Holds the upper bearing of a screw conveyor and carries the hydraulic motor that turns it. Heights are from the face of the conveyor tube's end flange.

1. Tube flange: 310 mm in diameter, eight M10 screws on a 276 mm circle. They come from the tube's side and reach 25 mm past its face.
2. Shaft: 65 mm up to a shoulder at height 30, then 55 mm.
3. Bearing: double-row tapered roller, 55 x 100 x 50 mm, against that shoulder. Its outer ring must be held both ways.
4. A 65 x 90 x 10 mm shaft seal keeps slurry out of the bearing.
5. Motor: five M12 screws on a 194 mm circle, spigot 100 mm in diameter and 5 mm long, flange 290 mm.
6. Thrust up to 22 kN, mostly toward the tube; torque 720 N m.

Quantity: 30 a year.

Seal, bearing and motor spigot must share one axis, so I turn the part from S355 bar and bore all the seats from the motor's side in one setting. A casting would need a pattern for 30 pieces and the same machining.

The bore steps up from the tube: 70 mm to clear the shaft, 90 mm for the seal from height 12, and 100 mm for the bearing from height 30. The seal is pressed in from the motor's side, and a sharp edge at height 30 could cut it, so its seat begins with a lead-in 1 mm long at 20 degrees to the axis. That leaves a shoulder 4.6 mm wide for the bearing, which takes the 22 kN at about 16 MPa; without the lead-in it would be 5 mm and 15 MPa. The bearing ends at 80, and the housing at 85, so the motor's 5 mm spigot closes the same bore and holds the outer ring. No cover or ring nut is needed.

The flange is 298 mm across and 32 mm thick, with eight M10 threads right through for the 25 mm of screw. The 232 mm body has five M12 holes, 30 mm deep, and 13 mm of steel outside them.

CAD program (CadQuery, mm):

```python
"""Thrust housing."""

import math
import cadquery as cq

flange_circle = 276
flange_screws = 8
housing_length = 85
motor_circle = 194
seal_lead_length = 1
seal_lead_angle = 20  # to the axis

seal_mouth = 45 + seal_lead_length * math.tan(math.radians(seal_lead_angle))  # wider than the seal, so that no edge cuts it

housing = (
    cq.Workplane("XZ")
    .polyline([
        (35, 0), (148, 0), (149, 1), (149, 31), (148, 32), (116, 32),
        (116, housing_length - 1), (115, housing_length),
        (51, housing_length), (50, housing_length - 1),
        (50, 30), (seal_mouth, 30), (45, 30 - seal_lead_length), (45, 12), (35, 12),
    ])
    .close()
    .revolve(360, (0, 0, 0), (0, 1, 0))
)

# Blind hole, ending in the drill's point
drill = (
    cq.Workplane("XZ")
    .polyline([(0, 0), (12 / 2, 0), (12 / 2, -30), (0, -30 - 0.3 * 12)])
    .close()
    .revolve(360, (0, 0, 0), (0, 1, 0))
    .val()
)

result = (
    housing
    .copyWorkplane(cq.Workplane("XY", origin=(0, 0, housing_length)))
    .polarArray(flange_circle / 2, 0, 360, flange_screws)
    .hole(10)
    .polarArray(motor_circle / 2, 54, 360, 5)
    .cutEach(lambda loc: drill.moved(loc), True)
)
```
